A servo motor's front bearing sits in a pocket that is open toward the rotor. Something has to stop it from backing out when the shaft is struck, for instance in a dropped parcel.

- Bearing: 26 mm outside; its outer ring has a flat land from 22 to 26 mm. The inner ring turns and must not be touched.
- The land is flush with three bosses at 18 mm radius, at 90°, 210° and 330°, each tapped M3, 6.3 deep.
- A 13.6 mm shaft collar turns in the middle.
- Potted coils begin 3 mm behind the bosses, so nothing, screw heads included, may reach them.
- The surrounding wall is 48.6 mm inside.
- Load: about 150 N in a drop, pushing the bearing out.
- Dry, up to 100 °C; 20,000 a year.

With only 3 mm of depth, a flat plate with sunk screws is the simplest answer. I stamp it from 2.5 mm DC01, which leaves 0.5 mm to the coils, and zinc plate it.

It is a ring of 46 mm outside and 22 mm inside. The inner edge covers the whole 2 mm land of the outer ring, stays off the inner ring, and clears the turning collar by 4.2 mm. The outer edge clears the wall by 1.3 mm.

Three 3.4 mm holes at 18 mm radius are countersunk to 6.72 mm, so the heads finish flush. The countersink is about 1.7 mm deep, and 1.6 mm of metal remains between it and the rim. The holes are drilled and countersunk in a jig after blanking. Each screw takes about 50 N in the drop, little for an M3.

CAD program (CadQuery, mm):

```python
"""Bearing keeper. z = 0 is its countersunk face, toward the coils; the face at z = KEEPER_T lies on the bosses and the bearing."""

from math import cos, radians, sin
import cadquery as cq

KEEPER_OD = 46
KEEPER_ID = 22
KEEPER_T = 2.5
KEEPER_R = 18
KEEPER_SINK_D = 6.72
THREADS = {2: (0.4, 1.6, 2.4), 2.5: (0.45, 2.05, 2.9), 3: (0.5, 2.5, 3.4)}


def polar(r, angle):
    return r * cos(radians(angle)), r * sin(radians(angle))


KEEPER_HOLES = [polar(KEEPER_R, a) for a in (90, 210, 330)]

# The underside's workplane looks along -z, so its y runs along -y.
underside = cq.Plane(origin=(0, 0, 0), xDir=(1, 0, 0), normal=(0, 0, -1))

keeper = (
    cq.Workplane("XY")
    .circle(KEEPER_OD / 2)
    .circle(KEEPER_ID / 2)
    .extrude(KEEPER_T)
    .copyWorkplane(cq.Workplane(underside))
    .pushPoints([(x, -y) for x, y in KEEPER_HOLES])
    .cskHole(THREADS[3][2], KEEPER_SINK_D, 90)
)

result = keeper
```
